This part keeps a manipulator's vertical pivot pin from lifting out of its base when a snagged lead pulls on it.

What it meets, from the top face of the base plate:
- The pin's 19.95 mm body ends flush with that face, with a 0.5 mm chamfer. A 15.95 mm post goes on upward from it.
- The plate is aluminium, 9.53 mm thick, with two M5 through threads 18 mm either side of the pin's axis. The arm's yoke turns 1.7 mm under the plate, so no screw may come through.
- Leads pass 27 mm above the plate; nothing may chafe them.
- Upward pull on the pin: 220 N, at which the lead's tie breaks.
- Exposed to the sea; 40 a year. The pin and the screws are stainless steel. A zinc anode on the base guards the aluminium pieces that the screws bond to it, and the plate's threads are left bare for that.

A flat ring over the post is enough. Its 16 mm bore leaves a land about 1 mm wide on the pin's shoulder, and 220 N on those 55 mm² is 4 MPa.

Two countersunk M5 × 16 screws hold it, with no heads standing up toward the leads. At 7 mm thickness the screws reach 9 mm into the 9.53 mm plate, close to its full thread without coming out below. The heads are 11.3 mm across and reach 23.6 mm from the axis, so an outside diameter of 50 mm keeps them whole inside a 1 mm edge chamfer.

The ring is turned from aluminium bar, then drilled and anodised, with the two countersinks masked. It is the plate's own metal, so the two form no galvanic pair. With the stainless pin and screws it does form one; the bare countersinks let the screws bond the ring to the base's anode, which guards it where the anodising is scratched.

The model, in FreeCAD:

```python
"""Slew cap."""

import FreeCAD as App
import Part
from FreeCAD import Vector

LEAD = 0.5  # lead-in chamfer of bores, pins and spigots
CLEAR = {2.5: 2.7, 3: 3.4, 4: 4.5, 5: 5.5, 6: 6.6, 8: 9}
POST_D = 16
SLEW_CAP_D, SLEW_CAP_T, SLEW_CAP_SCREWS = 50, 7, [(-18, 0), (18, 0)]


def chamfer_rim(shape, d, z, size):
    """Chamfers the round edge of that diameter at that height."""
    edges = [
        e for e in shape.Edges
        if isinstance(e.Curve, Part.Circle)
        and abs(e.Curve.Radius - d / 2) < 1e-4
        and abs(e.Curve.Center.z - z) < 1e-4
    ]
    return shape.makeChamfer(size, edges)


def countersunk(d, depth):
    """Cutter of a countersunk screw hole, down from the origin."""
    head = 2.24 * d + 0.06
    sink = (head - CLEAR[d]) / 2
    shank = Part.makeCylinder(CLEAR[d] / 2, depth - sink, Vector(0, 0, -depth))
    cone = Part.makeCone(CLEAR[d] / 2, head / 2, sink, Vector(0, 0, -sink))
    return shank.fuse(cone)


cap = Part.makeCylinder(SLEW_CAP_D / 2, SLEW_CAP_T).cut(Part.makeCylinder(POST_D / 2, SLEW_CAP_T))
for d, z, size in [(POST_D, 0, LEAD), (SLEW_CAP_D, 0, 0.3), (SLEW_CAP_D, SLEW_CAP_T, 1), (POST_D, SLEW_CAP_T, 0.3)]:
    cap = chamfer_rim(cap, d, z, size)

for x, y in SLEW_CAP_SCREWS:
    cap = cap.cut(countersunk(5, SLEW_CAP_T).translated(Vector(x, y, SLEW_CAP_T)))

result = cap
Part.show(result)
```
